Each leg of a small survey aircraft ends in a plain 8 mm round rod that leans 22° from upright. We need the foot that goes on it: four per aircraft, 600 a year.

Take the point where the rod's axis meets level ground as datum. The rod stops 7.2 mm short of it, measured along the axis. The foot has to stand flat on the ground, grip rock and wet steel, and keep the rod's end from wearing. It goes on by hand after the leg has been screwed tight, so the leg's final angle about its own axis is not known beforehand; the foot must be able to turn on the rod to suit.

At rest it carries 20 N. A hard landing brings about 430 N while the foot slides outward. It works in dust, mud and water, and must not drop off in flight.

Grip, wear and a push fit all point to rubber. I take EPDM, which stands water and weather, and cure it in a closed mould that parts at the sole; 600 a year justify the mould.

The sole leans 22° from square to the bore, so it lies flat once the foot has been turned to suit. It is 21 mm across: 430 N over 346 mm² is 1.2 MPa. From there the body narrows to 13 mm at 9.5 mm up the axis, then tapers to 11 mm at its top, 24 mm up.

The bore is 7.2 mm, so the 8 mm rod stretches it by 0.8 mm. A moulded bore of this size may come out 0.2 mm wide and the rod 0.1 mm thin, which would leave a 7.7 mm bore no stretch at all to hold the foot by friction. This one keeps at least 0.5 mm of stretch and still lets the foot go on by hand. It grips over 16.8 mm. The bore is blind, which leaves 7.2 mm between the rod's end and the ground, measured along the axis: 1 mm of washer and 6.2 mm of rubber.

Rubber alone would be too weak here for a hard landing. The rod's end has only 50 mm², so 430 N would press it into the rubber with 8.6 MPa, and its edge could cut through the 5.1 mm that would lie under its low side. So a stainless steel washer, 4.3 x 12 x 1 mm, is moulded in at the bore's floor, held on a 1 mm long spigot of the mould's core. It spreads the load over 99 mm², which is 4.4 MPa, and keeps the rod's edge off the rubber. The washer's own low edge has 3.5 mm of rubber under it, so I ask for washers that are tumbled until their edges are round. At least 1.1 mm of rubber covers its rim.

The model, in CadQuery, which draws the rubber and leaves the washer's room free:

```python
"""Foot."""

import math
import cadquery as cq

ARM_Z = 264
PLATE = 2
BLOCK_H = 36
BELLY_Z = ARM_Z - BLOCK_H / 2 - PLATE  # underside of the belly plate, above level ground
SPLAY = 22
LEG_REACH = BELLY_Z / math.cos(math.radians(SPLAY))
SOCKET_L = 31
FERRULE_L = 45
FERRULE_DEEP = 40
LEG_D, LEG_L = 8, 220  # the legs are the landing springs: solid glass-fibre rods, bonded in with toughened epoxy
LEG_START = SOCKET_L + FERRULE_L - FERRULE_DEEP
FOOT_D, FOOT_H, FOOT_FLARE, FOOT_NECK = 21, 24, 9.5, 11
FOOT_GRIP = 0.8  # a foot is pushed on once its leg is tight, and turned until its sole is level
FOOT_WASHER = (12, 1)  # across and thick: stainless steel, moulded in under the leg's end to spread its load


def hole(z, d, depth):
    return cq.Workplane("XY", origin=(0, 0, z)).circle(d / 2).extrude(-depth)


def level(z):
    """The aircraft's axes, seen from a piece that leans with the leg."""
    a = math.radians(SPLAY)
    return cq.Plane((0, 0, z), (math.cos(a), 0, -math.sin(a)), (math.sin(a), 0, math.cos(a)))


sections = [
    cq.Workplane(plane).circle(d / 2).val()
    for plane, d in (
        (level(0), FOOT_D),
        (level(2.5), FOOT_D - 1),
        (cq.Plane((0, 0, FOOT_FLARE), (1, 0, 0), (0, 0, 1)), FOOT_NECK + 2),
    )
]
neck = cq.Solid.makeCone(FOOT_NECK / 2 + 1, FOOT_NECK / 2, FOOT_H - FOOT_FLARE, cq.Vector(0, 0, FOOT_FLARE))

foot = (
    cq.Workplane(obj=cq.Solid.makeLoft(sections, True))
    .union(cq.Workplane(obj=neck))
    .cut(hole(FOOT_H, LEG_D - FOOT_GRIP, LEG_START + LEG_L + FOOT_H - LEG_REACH))
    .cut(hole(LEG_REACH - LEG_START - LEG_L, *FOOT_WASHER))  # the core's spigot keeps rubber out of the washer's own hole
)

result = foot
```
